This frame carries the front axle, gearbox, cell and switch of a small climbing toy car and swings 30° about a cross shaft, the datum here, with x toward the axle, y across and z up; its lower edges should also catch on steps. The 3 mm axle lies at x 82.2, z 15.5 in two brass eyelets (4 mm barrel, 3.5 mm long, flanges against y ±27.1), the gearbox has the bearings that hang the frame on the shaft, stays below z 20.4 and takes 3 mm screws from beneath at x 5.3, y ±18.5 with its seats at z 15, while the cell holder (17.2 mm wide, screws at x 36.3, y ±18) and slide switch (screws at x 60.5, y ±7.5) rest at z 22.3. An arch up to 5.2 mm thick is locked to it by a removable 3 mm pin at x 5.7, z 32.5, grooved from 2.4 to 3.55 mm under its head, which passes 63 N, and the arch's legs, 6.4 mm wide at y ±22.8 to ±27, stop the frame at its flattest, where they rise from the shaft 16° off z, away from the axle; children use it indoors, and 50,000 are needed a year.

The frame joins many seats in one piece, so I injection mould it in ABS, with a slide on each side for the axle and pin holes.

Two rails, 11 mm deep and 1.8 mm thick, carry the bending from axle to shaft. A windowed deck joins them with its top at z 22.3, where holder and switch sit. Four saw teeth, 4.3 mm deep, hang under each rail to catch a step.

Two pegs reach down to z 15 for the gearbox screws and rise above the deck, which gives the thread its length.

The pin passes through a fork with a 5.7 mm gap at that height, so the arch slides between its cheeks. The 63 N acts 10.2 mm above the deck. On two cheeks about 4 mm thick and 11.2 mm wide that is about 4 MPa. In one cheek, the top of the eye is a 1 mm leaf whose nose clicks into the pin's groove. The pin stays in, yet a finger can free it.

The part in CadQuery (millimetres):

```python
"""Front frame. The yoke is the arch with its legs, and the rivet is the pin. Where front is False, the functions size the car's rear frame, which is not built here."""

from math import asin, atan2, cos, degrees, radians, sin, sqrt, tan
import cadquery as cq

DRAFT, CORE_DRAFT = 1, 0.6
LEAN = tan(radians(DRAFT))
PITCH = 7.6
RUN_LINKS = 11
ARM = RUN_LINKS * PITCH
RISE = 15
DROOP = degrees(asin(RISE / ARM))
EYELET_D = 4
EYELET_SEAT = EYELET_D - 0.05
SCREW_PILOT = 2.4
SMALL_PILOT = 1.6
YOKE_TILT = 5
SETTING_R, SETTING_FIRST, SETTING_STEP = 33, 26, 15
SETTINGS = [SETTING_FIRST + k * SETTING_STEP for k in range(3)]
FRONT_HOLE, REAR_HOLE = 0, 1
POST_HALF = 3.6
LEG_IN = 22.8
RIVET_D = 3
RIVET_HOLE = RIVET_D + 0.15
LEAF, LEAF_ROOT, LEAF_SLIT = 1, -0.3, 0.9
NOSE_R, NOSE_HALF, NOSE_RAMP, NOSE_LAND = 1.22, 0.6, 0.35, 0.35
FRONT_SLOPE, FRONT_TOP = 21, 22.3
REAR_SLOPE, REAR_TOP = 24.5, 25.5
RAIL_OUT, RAIL_IN, RAIL_DEPTH = 27.1, 25.3, 11
RAIL_START, RAIL_NOSE, HEEL_PLAY = -1, 12.5, 0.2
DECK, PLATFORM, FLOOR = 1.8, 2.8, 1.6
PLATFORM_START, KNEE, RAMP_END = 48, 65, 75.5
WINDOW_EDGE = 25
SAW_PITCH, SAW_DEPTH, FRONT_SAW, REAR_SAW = 5, 4.3, 41.5, 34.5
AXLE_BOSS_R, AXLE_BOSS_IN = 3.7, 23.5
LIP_RIB_STEP = 12
TROUGH_SLOT = (-3, 3.8, 19.5, 23)
PEG_D, PEG_Y, PEG_SEAT = 6, 18.5, 7.3
FRONT_PEG, FRONT_PEG_HEIGHT, REAR_PEG, REAR_PEG_HEIGHT = 5.3, 5.4, 6.8, 3.9
WELL_DEPTH, WELL_IN, WELL_END = 2.8, 15, 10.4
CHEEK_IN, CHEEK_OUT, CHEEK_THIN, CHEEK_SHOULDER, EYE_R = 2.8, 6.5, 4.6, 4.5, 3.6
SWITCH_X = 60.5
SWITCH_HOLES = 15
SWITCH_BOSS = 12.5
HOLDER_X, HOLDER_SCREW_Y = 36.3, 18
BRACKET_FOOT_HALF = 4.4
HOLDER_WIDTH = 17.2


def polar(r, angle):
    return (r * cos(radians(angle)), r * sin(radians(angle)))


def both_sides(half):
    """A half outline on the +y side, closed by its mirror image."""
    return [*half, *((x, -y) for x, y in reversed(half))]


def outline(points, plane="XZ"):
    return cq.Workplane(plane).polyline(points).close()


def panel(x0, x1, y0, y1, z=0):
    return cq.Workplane("XY", origin=((x0 + x1) / 2, (y0 + y1) / 2, z)).rect(x1 - x0, y1 - y0)


def wedge(start, end):
    """A solid with flat sides between two panels."""
    return cq.Solid.makeLoft([start.val(), end.val()], True)


def cone(x, y, z, r0, r1, height):
    """An upright cone with its foot at z."""
    return cq.Solid.makeCone(r0, r1, height, cq.Vector(x, y, z))


def across(profile, y0, y1, z, narrows=1):
    """A side profile carried from y0 to y1. Both ends have draft from height z: it narrows upward (1) or downward (-1)."""
    low, high = z - 30, z + 30
    lean = 30 * LEAN * narrows
    ends = outline([(y0 - lean, low), (y1 + lean, low), (y1 - lean, high), (y0 + lean, high)], "YZ")
    return profile.extrude(100, both=True).intersect(ends.extrude(150, both=True))


def axle_place(slope):
    return polar(ARM, slope - DROOP)


def eye_place(front):
    """The fork's eye in its frame: it lies on the arch hole that the frame is pinned in."""
    angle = SETTINGS[FRONT_HOLE] + YOKE_TILT - FRONT_SLOPE if front else SETTINGS[REAR_HOLE] - YOKE_TILT - REAR_SLOPE
    return polar(SETTING_R, 90 - angle)


def frame_sizes(front):
    """Deck height, rail bottom, axle x and axle z."""
    top = FRONT_TOP if front else REAR_TOP
    return (top, top - RAIL_DEPTH, *axle_place(FRONT_SLOPE if front else REAR_SLOPE))


def rail_underside(front):
    """The rail's lower edge from heel to nose. The heel is cut back so that it meets the yoke's leg just past the flattest setting."""
    top, bottom, axle_x, _ = frame_sizes(front)
    eye_x, eye_z = eye_place(front)
    swing = radians(SETTING_FIRST) - atan2(eye_x, eye_z)
    leg = POST_HALF - LEG_IN * LEAN + HEEL_PLAY
    nose = axle_x + RAIL_NOSE
    return [(RAIL_START, (leg - RAIL_START * cos(swing)) / sin(swing)), ((leg - bottom * sin(swing)) / cos(swing), bottom), (nose - 5.5, bottom), (nose, bottom + 4)]


def room_under_deck(front):
    top, bottom, axle_x, _ = frame_sizes(front)
    wall = RAIL_START + DECK + 0.3
    profile = [(wall - 0.15, bottom - 2), (wall, top - DECK), (PLATFORM_START - 1, top - DECK), (PLATFORM_START, top - PLATFORM), (KNEE, top - PLATFORM), (RAMP_END - 1.4, bottom),
               (RAMP_END - 0.4, bottom - 1), (axle_x + 5, bottom - 1), (axle_x + 10, bottom + 3.6), (axle_x + 10.5, top + 1), (axle_x + 16, top + 1), (axle_x + 16.3, bottom - 2)]
    return across(outline(profile), -RAIL_IN, RAIL_IN, bottom)


def room_over_deck(front):
    top, bottom, axle_x, _ = frame_sizes(front)
    profile = [(KNEE - 1, top + 1), (RAMP_END, bottom + FLOOR), (axle_x + 5.2, bottom + FLOOR), (axle_x + 8.4, bottom + 4.6), (axle_x + 8.9, top - 2), (axle_x + 10.8, top - 2), (axle_x + 10.9, top + 1)]
    return across(outline(profile), -RAIL_IN + 0.2, RAIL_IN - 0.2, bottom, -1)


def wall_notches(front):
    """The front frame's end wall gives way to the gearbox; the rear one's has two notches at the screw pegs"""
    bottom = frame_sizes(front)[1]
    middles, half, height = ((0,), WELL_IN - 1.1, RAIL_DEPTH - DECK) if front else ((-PEG_Y, PEG_Y), BRACKET_FOOT_HALF + 0.2, RAIL_DEPTH - PEG_SEAT + 0.1)
    x0, x1 = RAIL_START - 4, RAIL_START + DECK + 0.6
    return (
        cq.Workplane("XY", origin=((x0 + x1) / 2, 0, bottom - 1))
        .pushPoints([(0, y) for y in middles])
        .rect(x1 - x0, 2 * half)
        .extrude(height + 1, taper=DRAFT)
    )


def deck_windows(front):
    """Half outlines of the windows on the centre line, and outlines of those on the +y side."""
    middle = [[(14, 8.6), (29.5, 4.6)], [(69.5, 6.5), (78.5, 11.5)]]
    sides = [[(14, 17.4), (29.5, 13), (29.5, WINDOW_EDGE), (14, WINDOW_EDGE)],
             [(48.5, WINDOW_EDGE), (48.5, 20.5), (55, 13.6), (65.5, 13.6), (76.5, 22), (76.5, WINDOW_EDGE)]]
    middle.append([(42, 12), (46, 12), (52.5, 6), (57.5, 6)] if front else [(42, 12), (45, 12), (50.5, 6.5)])
    return middle, sides


def window_core(points, top):
    """The drafted core of a deck window with rounded corners."""
    sketch = cq.Sketch().polygon([*points, points[0]]).vertices().fillet(1)
    return cq.Workplane("XY", origin=(0, 0, top + 0.5)).placeSketch(sketch).extrude(-RAIL_DEPTH - 1, taper=DRAFT)


def cheek_profile(front):
    top = frame_sizes(front)[0]
    eye_x, eye_z = eye_place(front)
    shoulder = eye_z - CHEEK_SHOULDER
    left, right = ((eye_x + x, eye_z + z) for x, z in (polar(EYE_R, 160), polar(EYE_R, 20)))
    return (
        cq.Workplane("XZ")
        .polyline([right, (WELL_END, shoulder), (WELL_END + 0.2, top - 1), (RAIL_START + 0.4, top - 1), (RAIL_START + 0.6, shoulder), left])
        .threePointArc((eye_x, eye_z + EYE_R), right)
        .close()
    )


def leaf_relief(front):
    """The window under the leaf and the slit at its free end, cored through the right cheek"""
    eye_x, eye_z = eye_place(front)
    inner, slit = EYE_R - LEAF, NOSE_HALF + LEAF_SLIT
    side = 1 if front else -1
    bend = cq.Vector(*polar(inner, 160))
    flank = cq.Vector(RAIL_START + 0.6 - eye_x, -CHEEK_SHOULDER) - cq.Vector(*polar(EYE_R, 160))
    root = bend + flank * ((LEAF_ROOT - bend.y) / flank.y)
    tip = (NOSE_HALF, sqrt(inner**2 - NOSE_HALF**2))
    depth = CHEEK_OUT - CHEEK_IN + 1
    near = (
        cq.Workplane("XZ", origin=(eye_x, -side * (CHEEK_IN - 0.5), eye_z))
        .polyline([(bend.x, bend.y), (root.x, root.y), (slit, LEAF_ROOT), (slit, EYE_R + 0.5), (NOSE_HALF, EYE_R + 0.5), tip])
        .threePointArc(polar(inner, 120), (bend.x, bend.y))
        .close()
        .val()
    )
    far = near.offset2D(depth * tan(radians(CORE_DRAFT)), "intersection")[0].translate(cq.Vector(0, -side * depth, 0))
    return cq.Solid.makeLoft([near, far])


def leaf_nose(front):
    """Hangs from the leaf's end into the rivet's way, with a long ramp for the rivet's tip and one of 45 degrees for its groove"""
    eye_x, eye_z = eye_place(front)
    side, start, top = -1 if front else 1, CHEEK_IN + 0.1, EYE_R - LEAF / 2
    heel = start + NOSE_RAMP + NOSE_LAND
    profile = [(start, top), (start, NOSE_R + NOSE_RAMP), (start + NOSE_RAMP, NOSE_R), (heel, NOSE_R), (heel + 1.5 * (top - NOSE_R), top)]
    return (
        cq.Workplane("YZ", origin=(eye_x, 0, eye_z))
        .polyline([(side * y, z) for y, z in profile])
        .close()
        .extrude(NOSE_HALF - 0.1, both=True)
    )


def axle_boss_profile(front):
    _, bottom, axle_x, axle_z = frame_sizes(front)
    left, right = ((axle_x + x, axle_z + z) for x, z in (polar(AXLE_BOSS_R, 177), polar(AXLE_BOSS_R, 3)))
    return (
        cq.Workplane("XZ")
        .polyline([right, (axle_x + AXLE_BOSS_R + 0.2, bottom + 1), (axle_x - AXLE_BOSS_R - 0.2, bottom + 1), left])
        .threePointArc((axle_x, axle_z + AXLE_BOSS_R), right)
        .close()
    )


def frame_bores(front):
    """The cross holes as (x, z, diameter, from y, to y): two eyelet seats, and the rivet's way through both cheeks."""
    _, _, axle_x, axle_z = frame_sizes(front)
    return [bore for side in (-1, 1) for bore in ((axle_x, axle_z, EYELET_SEAT, side * (AXLE_BOSS_IN - 0.5), side * (RAIL_OUT + 1)),
                                                  (*eye_place(front), RIVET_HOLE, side * (CHEEK_IN - 0.5), side * (CHEEK_OUT + 0.5)))]


def frame(front):
    """What both frames share: rails with saw teeth, windowed deck, axle trough, fork and screw pegs."""
    top, bottom, axle_x, _ = frame_sizes(front)
    peg_x, peg_height = (FRONT_PEG, FRONT_PEG_HEIGHT) if front else (REAR_PEG, REAR_PEG_HEIGHT)
    middle_windows, side_windows = deck_windows(front)
    # Rails, deck, ramp and trough
    rails = outline([*rail_underside(front), (axle_x + RAIL_NOSE - 0.2, top), (RAIL_START + 0.2, top)])
    part = (
        across(rails, -RAIL_OUT, RAIL_OUT, bottom)
        .cut(room_under_deck(front))
        .cut(room_over_deck(front))
        .cut(wall_notches(front))
    )
    for k in (-1, 0, 1):
        rib = [(axle_x + 3.4, bottom + 1), (axle_x + 6, bottom + 1), (axle_x + 9.2, bottom + 4), (axle_x + 9.2, top - 3.5), (axle_x + 7.2, top - 3.8), (axle_x + 5.4, top - 5), (axle_x + 4.1, top - 7)]
        part = part.union(across(outline(rib), k * LIP_RIB_STEP - 0.65, k * LIP_RIB_STEP + 0.65, bottom))
    for side in (-1, 1):
        span = lambda a, b: sorted((side * a, side * b))
        part = part.union(across(axle_boss_profile(front), *span(AXLE_BOSS_IN, RAIL_IN + 1), bottom))
        part = part.cut(panel(axle_x + TROUGH_SLOT[0], axle_x + TROUGH_SLOT[1], *span(*TROUGH_SLOT[2:]), bottom + FLOOR).extrude(-FLOOR, taper=DRAFT))
        # Saw teeth that catch the edge of a step
        for k in range(4):
            tip = (FRONT_SAW if front else REAR_SAW) + k * SAW_PITCH
            part = part.union(wedge(panel(tip - (4.4 if k == 0 else 3.1), tip + 1.3, *span(RAIL_IN, RAIL_OUT), bottom),
                                    panel(tip - 0.5, tip + 0.4, *span(RAIL_IN + 0.15, RAIL_OUT - 0.15), bottom - SAW_DEPTH)))
        # Corner well with the peg that takes a screw from below
        part = part.union(panel(RAIL_START + 1, WELL_END + 1.4, *span(WELL_IN - 1.2, RAIL_IN + 0.5), top - WELL_DEPTH - FLOOR).extrude(WELL_DEPTH + 1))
        part = part.cut(panel(RAIL_START + 1.6, WELL_END, *span(WELL_IN + 0.2, WINDOW_EDGE), top - WELL_DEPTH).extrude(WELL_DEPTH))
        peg = (peg_x, side * PEG_Y)
        part = (
            part.union(cone(*peg, top - WELL_DEPTH, PEG_D / 2 + 0.05, PEG_D / 2 - 0.1, WELL_DEPTH + peg_height - 1))
            .union(cone(*peg, top + peg_height - 1, PEG_D / 2 - 0.1, PEG_D / 2 - 1, 1))
            .union(cone(*peg, top - PEG_SEAT, PEG_D / 2 - 0.05, PEG_D / 2, PEG_SEAT - WELL_DEPTH - 1))
            .cut(cone(*peg, top - PEG_SEAT, SCREW_PILOT / 2 + 0.05, SCREW_PILOT / 2 - 0.05, PEG_SEAT + peg_height - 1.6))
            .cut(cone(*peg, top - PEG_SEAT, SCREW_PILOT / 2 + 0.4, SCREW_PILOT / 2, 0.4))
        )
        # Fork cheek, braced by two gussets with a window between them
        cheek = CHEEK_THIN if not front and side < 0 else CHEEK_OUT
        part = part.union(across(cheek_profile(front), *span(CHEEK_IN - 0.15, cheek + 0.1), top))
        for x in (RAIL_START + 1.4, WELL_END - 0.9):
            part = part.union(wedge(panel(x - 0.8, x + 0.8, *span(cheek - 0.5, WELL_IN), top),
                                    panel(x - 0.65, x + 0.65, *span(cheek - 0.5, cheek + 0.1), eye_place(front)[1] - CHEEK_SHOULDER - 0.2)))
        part = part.cut(panel(RAIL_START + 2.3, WELL_END - 1.8, *span(cheek + 0.3, WELL_IN - 1.4), top - DECK).extrude(DECK))
        for window in side_windows:
            part = part.cut(window_core([(x, side * y) for x, y in window], top))
    for window in middle_windows:
        part = part.cut(window_core(both_sides(window), top))
    part = part.cut(
        cq.Workplane("XY", origin=(0, 0, top))
        .pushPoints([(x, side * y) for x, y in ((51.5, 11), (46.5, 16.5)) for side in (-1, 1)])
        .circle(0.75)
        .extrude(-1)
    )
    for x, z, d, y0, y1 in frame_bores(front):
        part = part.cut(cq.Workplane("XZ", origin=(x, y0, z)).circle(d / 2).extrude(y0 - y1))
    return part.cut(leaf_relief(front)).union(leaf_nose(front))


def make_front_frame():
    top = FRONT_TOP
    part = frame(True)
    for side in (-1, 1):
        # Rib that locates the cell holder
        edge = HOLDER_X + HOLDER_WIDTH / 2 + 0.1
        part = part.union(panel(edge, edge + 1.4, *sorted((side * 19, side * WINDOW_EDGE)), top).extrude(2.2, taper=5))
    # Bosses for the screws of switch and holder
    for x, y, d, depth, pilot in ((SWITCH_X, SWITCH_HOLES / 2, 4.2, SWITCH_BOSS, 9), (HOLDER_X, HOLDER_SCREW_Y, 4.6, 6.4, 5.4)):
        for boss_y in (y, -y):
            part = part.union(cone(x, boss_y, top - depth, d / 2 - depth * LEAN, d / 2, depth))
            part = part.cut(cone(x, boss_y, top - pilot, SMALL_PILOT / 2 - 0.06, SMALL_PILOT / 2 + 0.04, pilot))
    boss_end = top - SWITCH_BOSS
    part = part.edges(cq.selectors.BoxSelector((SWITCH_X - 1, -SWITCH_HOLES, boss_end - 0.01), (SWITCH_X + 1, SWITCH_HOLES, boss_end + 0.01))).fillet(0.8)
    # Notch for the body of a miniature slide switch, 11 x 5.4
    return part.cut(panel(SWITCH_X - 4, SWITCH_X + 3, -5.75, 5.75, top).extrude(-8, taper=CORE_DRAFT))


result = make_front_frame()
```
